- Holds two ball bearings in a small track wheel made of two discs.
- Bearings: 4 x 13 x 5 mm, outer faces 20 mm apart. A sleeve 10 mm long and 10 mm across stands between their inner rings, and an axle screw clamps the inner rings and sleeve solid.
- Discs: inner faces 16 mm apart, each 2 mm thick. They are centred on the bearings' outer rings, which must therefore stand 2 mm out at each end.
- Three posts between the discs come within 8.25 mm of the axis.
- Radial load up to 125 N on a road wheel and about 180 N on an idler, fixed in direction while the hub turns at about 300 rpm.
- Length errors must not load the balls sideways.
- 11,000 a year, for dry, dusty use.

If both bearings were pressed against shoulders, any error between the shoulder distance and the 10 mm sleeve would push the balls sideways when the axle is tightened. I press only one. Its seat is 12.985 mm across and 3 mm deep, and the tight fit keeps the outer ring from creeping as it turns under the load.

The other end is bored 13.03 mm and 4 mm deep. The second bearing slides in until it meets the sleeve, with 1 mm to spare before the shoulder, and retaining compound holds it there.

The hub is turned from 6061 bar, 16 mm long to fill the space between the discs. Its outside is 15.5 mm, which clears the posts by 0.5 mm and leaves about 1.25 mm of wall at the seats. The middle is bored 11 mm, so the sleeve passes freely. Small chamfers lead the bearings in.

The model, in FreeCAD:

```python
"""Wheel hub."""

import FreeCAD as App
import Part
from FreeCAD import Vector

LEAD_IN = 0.3
DISC_T = 2
WHEEL_POST_L = 16
BEARING_D = 13
BEARING_W = 5
HUB_D, HUB_BORE = 15.5, 11
HUB_SEAT_D, HUB_SEAT_L = BEARING_D - 0.015, BEARING_W - DISC_T  # N7, since the outer ring turns
HUB_FLOAT_D, HUB_FLOAT_L = BEARING_D + 0.03, HUB_SEAT_L + 1  # the second bearing slides in until it meets the sleeve, and retaining compound holds it there

hub = Part.makeCylinder(HUB_D / 2, WHEEL_POST_L)
hub = hub.cut(Part.makeCylinder(HUB_BORE / 2, WHEEL_POST_L))
hub = hub.cut(Part.makeCylinder(HUB_SEAT_D / 2, HUB_SEAT_L))
hub = hub.cut(Part.makeCylinder(HUB_FLOAT_D / 2, HUB_FLOAT_L, Vector(0, 0, WHEEL_POST_L - HUB_FLOAT_L)))
rims = [e for e in hub.Edges if min(abs(e.CenterOfMass.z), abs(e.CenterOfMass.z - WHEEL_POST_L)) < 1e-4]
hub = hub.makeChamfer(LEAD_IN, rims)

result = hub
Part.show(result)
```
